Front of a shallow drawer in a bedside table, opened by hand in the dark. Nothing may project from it.

Heights are from the top of the rail below, depths from the show face.

- Opening: 364 mm wide, with a board above at 70 mm.
- Glide tapes: 0.25 mm thick and 12 mm wide, along both sides of the opening, on the rail and, from 19 mm deep, under the board.
- Drawer sides: 9 mm thick, outer faces 362.5 mm apart, top edges at 69 mm, which the front must match. Their front ends are 4 mm deep. In their inner faces are upright housings, 4.5 mm deep, from 9.9 to 22.1 mm behind the show face.
- Drawer bottom: 4 mm thick, between heights 6.25 and 10.25; its front edge is 18.5 mm deep.
- Pull: 150 N, on about 60 mm of fingers.
- Humidity 30 to 75 %.
- 2,000 a year.

With no knob allowed, the pull has to be cut into the front, which takes thickness: solid teak, 22 mm. The front is 68 mm high, which leaves 1 mm above and below for the wood to swell, or 0.75 mm at the glide tapes.

The grip opens 100 x 28 mm and is 18 deep, leaving 4 mm behind it. Past a 6 mm lip it widens by 5 mm all round, so that fingertips can hook in. The pull bends this lip across the grain: 150 x 5 / (60 x 6² / 6) = 2.1 MPa, about half of what teak should hold, and to be tested. A 4 mm radius at the lip's root avoids a sharp notch.

At each end a 4 mm lip covers the drawer side. Behind it, a 6 mm slot takes the side's front end and a 12 mm tongue enters its housing, so the pull doesn't hang on glue alone. Joints, bottom groove and grip are routed.

The part in CadQuery (millimetres):

```python
"""Drawer front. The show face is z = 0 and the lower edge y = 0."""

import cadquery as cq

WIDTH = 430
BOARD = 15  # veneered plywood, calibrated to 0.2, and the beech rails
THIN = 4  # plywood of back and drawer bottom
FIT = 0.2
LEG_T = 18
DECK_Z = 406
RAIL_Z = 321
GLIDE_T = 0.25
GAP = 1
SIDE_PLAY = 0.75  # beside the drawer sides
FRONT_T = 22
WALL_T = 9
LOCK_LIP, LOCK_SLOT, HOUSING = 4, 6, 4.5  # corner joints
BOTTOM_UP = 6
BOTTOM_GROOVE = 4
GRIP_L, GRIP_W, GRIP_DEPTH, GRIP_UP = 100, 28, 18, 38  # routed pull
GRIP_LIP, GRIP_UNDERCUT, GRIP_R, GRIP_ROOT_R = 6, 5, 2, 4
INSIDE = WIDTH - 2 * (LEG_T + BOARD)
GROOVE_W = THIN + FIT
TRACK_Z = RAIL_Z + BOARD
DRAWER_Z, DRAWER_W = TRACK_Z + GLIDE_T, INSIDE - 2 * SIDE_PLAY
RIM_Z = DECK_Z - GAP  # the drawer's front and sides are flush here
FRONT_Z, REAR_Z = TRACK_Z + GAP, DRAWER_Z + BOTTOM_UP + THIN
FRONT_H = RIM_Z - FRONT_Z
FRONT_GROOVE_UP = REAR_Z - THIN / 2 - FRONT_Z

grip = cq.Workplane("XY", origin=(0, GRIP_UP, 0)).slot2D(GRIP_L, GRIP_W).extrude(-GRIP_DEPTH)

# room for the fingertips
undercut = (
    cq.Workplane("XY", origin=(0, GRIP_UP, -GRIP_DEPTH))
    .slot2D(GRIP_L + 2 * GRIP_UNDERCUT, GRIP_W + 2 * GRIP_UNDERCUT)
    .extrude(GRIP_DEPTH - GRIP_LIP)
    .faces(">Z")
    .edges()
    .fillet(GRIP_ROOT_R)  # the root of the lip, which is bent across the grain
)

# lock joints
ends = [(end * DRAWER_W / 2, 0) for end in (-1, 1)]
joints = cq.Workplane("XY", origin=(0, FRONT_H / 2, -LOCK_LIP)).pushPoints(ends)
lock_slots = joints.rect(2 * WALL_T, FRONT_H).extrude(-LOCK_SLOT)
housings = joints.rect(2 * (WALL_T - HOUSING), FRONT_H).extrude(-FRONT_T)

bottom_groove = (
    cq.Workplane("XY", origin=(0, FRONT_GROOVE_UP, -FRONT_T))
    .rect(DRAWER_W, GROOVE_W)
    .extrude(BOTTOM_GROOVE)
)

front = (
    cq.Workplane("XY", origin=(0, 0, -FRONT_T))
    .box(DRAWER_W, FRONT_H, FRONT_T, centered=(True, False, False))
    .cut(grip)
    .faces(">Z")
    .edges("not (<X or >X or <Y or >Y)")  # the rim of the grip
    .fillet(GRIP_R)
    .cut(undercut)
    .cut(lock_slots)
    .cut(housings)
    .cut(bottom_groove)
)

result = front
```
